A pump's ball bearing sits in an iron housing, and this part holds its outer ring in and keeps the grease there. Datum: the housing's front face.

The housing has an M55 x 1.5 thread, 10.5 mm long, and behind it a relief 56 mm across that ends 13.5 mm in. The bearing's outer ring, 52 mm across, starts 13 mm in and must be clamped against up to 1.4 kN of thrust. A standard 35 x 47 x 7 mm lip seal goes in this part, pressed from the bearing side, and runs on a 35 mm collar that turns with the shaft. A 42 mm washer also turns, 3.75 mm in front of the face, so nothing may stand proud that far.

Two nylon-tipped M6 screws, 5.5 mm in, will bear on the outside to lock it. Fitters need a way to turn it with a hand tool. The place is dry but may be splashed. We need 600 each year.

Since it stays out of the liquid, C45 steel is enough: turned from bar, drilled, and painted with the fits masked.

The part is a threaded ring, 55 mm across and 13 mm long, so its front lies flush with the housing and well clear of the turning washer. Its rear rim touches the bearing ring between 47.7 mm and the ring's own chamfer, at about 50 mm. That is 176 mm², and 1.4 kN makes 8 MPa.

The seal's pocket is 47 mm across and 7.5 mm deep, which keeps the 7 mm seal 0.5 mm off the bearing. A lead-in protects its rim during pressing. The 36 mm bore in front leaves 0.5 mm round the collar.

For turning, two 4 mm holes on a 42 mm circle take a pin spanner. They are 3 mm deep plus the drill point, so they stop inside the 5.5 mm web and do not reach the seal.

The model, in CadQuery:

```python
"""End cap."""

from math import radians, tan
import cadquery as cq

LEAD_D, LEAD_L = 0.7, 1.2  # lead-in of the seal's pocket, on the diameter and along it
CAP_D = 55
CAP_L = 13
CAP_BORE = 36
CAP_HOLE = 4
CAP_PCD = 42
SEAL_D = 47
SEAL_W = 7


def turned(points):
    """A turned body from the (diameter, z) points of half its section."""
    return (
        cq.Workplane("XZ")
        .polyline([(d / 2, z) for d, z in points])
        .close()
        .revolve(360, (0, 0), (0, 1))
    )


CAP_OUTSIDE = [(CAP_D - 2, 0), (CAP_D, 1), (CAP_D, CAP_L - 1), (CAP_D - 2, CAP_L)]
CAP_INSIDE = [
    (CAP_BORE, 0),
    (CAP_BORE, CAP_L - SEAL_W - 0.5),
    (SEAL_D, CAP_L - SEAL_W - 0.5),
    (SEAL_D, CAP_L - LEAD_L),
    (SEAL_D + LEAD_D, CAP_L),
]
CAP_HOLE_DEEP = 3

cap = turned(CAP_OUTSIDE + CAP_INSIDE[::-1])

# for a pin spanner
pin_hole = turned([
    (0, 0),
    (CAP_HOLE, 0),
    (CAP_HOLE, CAP_HOLE_DEEP),
    (0, CAP_HOLE_DEEP + CAP_HOLE / 2 * tan(radians(31))),
])
for x in (-CAP_PCD / 2, CAP_PCD / 2):
    cap = cap.cut(pin_hole.translate((x, 0, 0)))

result = cap
```
